Every joint of a small robot arm turns the next link through one flange. Design that flange, 90 a year. Datum: the next link's end face, Z into the joint.

- Link: socket Ø60.04 from Z -8 to 0, six radial M3 screws at Z -4 (30°, 90° and so on), and two Ø4.03 dowel holes at 25 radius, 75° and 285°.
- Bearing: inner ring with Ø50 bore, Z 6 to 14. Touch its face only up to Ø53.5. From behind, a carrier fills the ring up to Z 9; it has six M4 threads on Ø38, at 0°, 60° and so on. Flange and carrier must clamp the ring.
- A fixed ring with Ø60.6 bore surrounds the flange from Z 1 to 6. Keep splashes out there.
- A cable tube, Ø11 outside and Ø8 inside, turns with the flange and ends at Z -3.

Peak torque is 52 Nm.

Link, bearing and cable tube must all run true to one axis. So spigot, bearing seat and tube bore are turned in one chucking. I choose 7075-T6, because the link hangs on M3 threads cut straight into the flange; they are 10.5 mm deep.

The bearing seat ends at Z 8.8, 0.2 mm short of the carrier. The six M4 therefore pull both parts against the ring and not against each other. The shoulder stops at Ø53.5, then steps back 0.5 mm to clear the rollers and the outer ring.

Two Ø4 dowels, pressed 6 mm deep, carry the torque: 52 / (2 x 0.025) = 1,040 N each. The M4 heads sit in counterbores 4.5 mm deep, below the end face. They alternate with the radial threads, so the holes miss each other.

For the seal, a groove with a Ø58 root takes a 1.5 mm O-ring. It has 1.3 mm of room, a squeeze of 0.2 mm. The tube is bonded into an Ø11.05 bore against a lip at Z -3.

The part in CadQuery (millimetres):

```python
"""Output flange."""

import math
import cadquery as cq

SPIGOT_D = 60
SPIGOT_LENGTH = 8
SPIGOT_SCREWS = range(30, 360, 60)
LINK_DOWELS = (75, 285)
LINK_DOWEL_R = 25
LINK_DOWEL_DEPTH = 6
ROLLER_Z = 6
ROLLER_IN = 50
ROLLER_SHOULDER, ROLLER_RELIEF = 53.5, 0.5          # the shoulder against the bearing's inner ring ends at this diameter; outside it the flange steps back this far, clear of rollers and outer ring
FLANGE_PCD = 38
CLAMP_GAP = 0.2
OUTPUT_THREADS = 10.5
CORE_TUBE = 11
CORE_BORE = 8
PITCH = {2: 0.4, 2.5: 0.45, 3: 0.5, 4: 0.7, 5: 0.8, 6: 1, 8: 1.25}
CLEAR = {2: 2.4, 2.5: 2.9, 3: 3.4, 4: 4.5, 5: 5.5, 6: 6.6, 8: 9}
CORE = {2: 1.6, 2.5: 2.05, 3: 2.5, 4: 3.3, 5: 4.2, 6: 5, 8: 6.8}


def polar(r, angle, z=0):
    return (r * math.cos(math.radians(angle)), r * math.sin(math.radians(angle)), z)


def blind_thread(d, depth):
    """Thread to depth, the tap drill two and a half pitches further, and its point."""
    drilled = depth + 2.5 * PITCH[d]
    return turned([(0, 0), (d / 2, 0), (d / 2, depth), (CORE[d] / 2, depth),
                   (CORE[d] / 2, drilled), (0, drilled + 0.3 * CORE[d])])


def broken(points):
    """The corners of an outline; a third number chamfers that corner."""
    out = []
    for k, p in enumerate(points):
        if len(p) == 2:
            out.append(p)
            continue
        for q in (points[k - 1], points[(k + 1) % len(points)]):
            share = p[2] / math.dist(p[:2], q[:2])
            out.append((p[0] + (q[0] - p[0]) * share, p[1] + (q[1] - p[1]) * share))
    return out


def turned(points):
    """Revolves an outline of (radius, z) about z."""
    return cq.Workplane("XZ").polyline(broken(points)).close().revolve(360, (0, 0, 0), (0, 1, 0))


SPIGOT_R = SPIGOT_D / 2


def dowel_hole(d, depth):
    """Reamed to depth; the drill goes 1.5 further."""
    return turned([(0, 0), (d / 2, 0), (d / 2, depth), (1.9, depth),
                   (1.9, depth + 1.5), (0, depth + 1.5 + 1.14)])


SEAL_GROOVE = (2.2, 4.2, 29)  # O-ring 58 x 1.5: from, to, root radius
OUTPUT_PROFILE = [(CORE_BORE / 2, -SPIGOT_LENGTH, 1), (SPIGOT_R, -SPIGOT_LENGTH, 0.6), (SPIGOT_R, SEAL_GROOVE[0]), (SEAL_GROOVE[2], SEAL_GROOVE[0]),
                  (SEAL_GROOVE[2], SEAL_GROOVE[1]), (SPIGOT_R, SEAL_GROOVE[1]), (SPIGOT_R, ROLLER_Z - ROLLER_RELIEF, 0.2),
                  (ROLLER_SHOULDER / 2, ROLLER_Z - ROLLER_RELIEF), (ROLLER_SHOULDER / 2, ROLLER_Z), (ROLLER_IN / 2, ROLLER_Z),
                  (ROLLER_IN / 2, ROLLER_Z + 3 - CLAMP_GAP, 0.4), (CORE_TUBE / 2 + 0.025, ROLLER_Z + 3 - CLAMP_GAP, 0.4), (CORE_TUBE / 2 + 0.025, -3),
                  (CORE_BORE / 2, -3)]
FLANGE_BOLT_SEAT = -3.5

part = (
    turned(OUTPUT_PROFILE)
    .faces("<Z").workplane(origin=(0, 0, 0))
    .polarArray(FLANGE_PCD / 2, 0, 360, 6)
    .cboreHole(CLEAR[4], 8, SPIGOT_LENGTH + FLANGE_BOLT_SEAT)
)

spigot_thread = (
    blind_thread(3, OUTPUT_THREADS)
    .rotate((0, 0, 0), (0, 1, 0), -90)
    .translate((SPIGOT_R, 0, -SPIGOT_LENGTH / 2))
)
for a in SPIGOT_SCREWS:
    part = part.cut(spigot_thread.rotate((0, 0, 0), (0, 0, 1), a))

for a in LINK_DOWELS:
    part = part.cut(dowel_hole(4, LINK_DOWEL_DEPTH).translate(polar(LINK_DOWEL_R, a, -SPIGOT_LENGTH)))

result = part
```
